Inside a robot's wrist, motor wires must be tied to something that turns with it, and this part carries the post for that. It bridges two cast ears with M3 threads, 13 mm ahead of the wrist's axis and 25.5 mm to either side. Around them is a bore of 65.6 mm on that axis, and a ball bearing closes it 4.5 mm above the ears. The post is a bought M3 standoff, 30 mm long, halfway between the ears, and it stands out through the bearing. The wires may pull its end with 10 N. Forty a year.

Only 4.5 mm lies between the ears and the bearing, and the screw heads need part of it. A 2.5 mm strip with M3 button heads of 1.65 mm takes 4.15 mm.

The bore limits the outline. At 7 x 58 mm, square corners would reach √(16.5² + 29²) = 33.4 mm from the axis, and the bore's radius is 32.8 mm. With ends rounded to 3.4 mm the strip reaches 32.2 mm and drops in.

The post screws into an M3 thread in the middle, with 2.5 / 0.5 = 5 turns. A pull of 10 N along the strip at 30 mm puts 150 N mm into each half. Beside the hole that is 150 / (4 × 2.5² / 6) = 36 MPa, light work for S235.

It is laser-cut, then drilled and tapped in a jig and zinc-plated.

CAD program (FreeCAD, mm):

```python
"""Wrist tie strip, from the middle of the face that lies on the ears, 13 mm ahead of the wrist's axis; y runs from ear to ear and z toward the bearing."""

import FreeCAD as App
import Part
from FreeCAD import Vector

CLEAR = {3: 3.4, 4: 4.5, 5: 5.5, 6: 6.6, 8: 9, 10: 11}
WRIST_EARS = [(13, -25.5), (13, 25.5)]
STRIP_T = 2.5
STRIP_HOLES = [(0, z) for _, z in WRIST_EARS]
length = 7
width = 2 * WRIST_EARS[1][1] + 7
thickness = STRIP_T
r = 3.4
holes = [(CLEAR[3], STRIP_HOLES), (3, [(0, 0)])]
centre = (0, 0)

corner = Vector(centre[0] - length / 2, centre[1] - width / 2, 0)
part = Part.makeBox(length, width, thickness, corner)
part = part.makeFillet(r, [e for e in part.Edges if e.BoundBox.ZLength > thickness / 2])

for d, points in holes:
    for x, y in points:
        part = part.cut(Part.makeCylinder(d / 2, thickness + 2, Vector(x, y, -1)))

result = part
Part.show(result)
```
